A rotary table rests on an iron body and is held down by a nut on its spindle, underneath. This washer is the sliding face between nut and body.

Sizes are about the spindle's axis, and depths run down from the floor of the body's recess, against which the washer lies.

- Body: flat iron face with a 14 mm hole, in a recess 38 mm across.
- Spindle: M12 x 1 thread, over which the washer must pass. Where the washer sits there is a 10.5 mm neck.
- Nut: steel, 36 mm in diameter. It has two 3 mm through holes on a 29.5 mm circle for a pin spanner, and the pins may come through.
- Below the washer, two nuts take 7 mm. The base begins 11 mm down.
- Load: up to 445 N when a cut tries to lift the table, at less than 1 rpm.
- The lift play is set to about 0.02 mm, so the faces must be flat and wear slowly.
- Oil is scarce at times.
- 1,500 a year.

Steel nut and iron body would rub directly, with little oil, if nothing lay between them. A bronze ring runs well against iron and spares both. CuSn12 is turned from bar, which gives flat, parallel faces for a play of only 0.02 mm.

The bore is 12.2 mm, just enough to pass the M12 thread.

The outside is 24 mm. The nut's pin holes begin 13.25 mm from the axis. Centred, a 26 mm washer's 13 mm radius would leave them open, but the bore can shift 0.85 mm on the 10.5 mm neck. The rim would then cover up to 0.6 mm of a hole, and a spanner pin that comes through would press on it. The 24 mm outside leaves the holes 0.4 mm clear at the worst.

It bears on the body from the 14 mm hole outwards, over 298 mm². At 445 N that is 1.5 MPa, a light load for bronze.

It is 1.5 mm thick, which with the nuts takes 8.5 of the 11 mm above the base. One outer edge has a 0.3 mm chamfer and goes towards the nut, so the whole sliding face stays in use.

The model, in build123d:

```python
"""Thrust washer, drawn upside down: z = 0 is the face that slides on the body, and z runs towards the nut."""

from build123d import *

SPINDLE_M = 12
THRUST_D = 24  # clears the nut's pin holes, even with the washer off centre
THRUST_T = 1.5
THRUST = [(SPINDLE_M + 0.2, 0), (THRUST_D, 0), (THRUST_D, THRUST_T, 0.3), (SPINDLE_M + 0.2, THRUST_T)]


def corners(rows):
    """The points of a turned outline, with its chamfers."""
    points = []
    for before, (d, z, *size), after in zip(rows[-1:] + rows, rows, rows[1:] + rows[:1]):
        here = Vector(d / 2, z)
        points += [here + (Vector(o[0] / 2, o[1]) - here).normalized() * size[0] for o in (before, after)] if size else [here]
    return [(p.X, p.Y) for p in points]


def turned(rows, y=0):
    with BuildSketch(Plane.XZ.offset(-y)) as outline:
        with BuildLine():
            Polyline(corners(rows), close=True)
        make_face()
    revolve(outline.sketch, Axis((0, y, 0), (0, 0, 1)))


rows = THRUST

with BuildPart() as piece:
    turned(rows)

result = piece.part
```
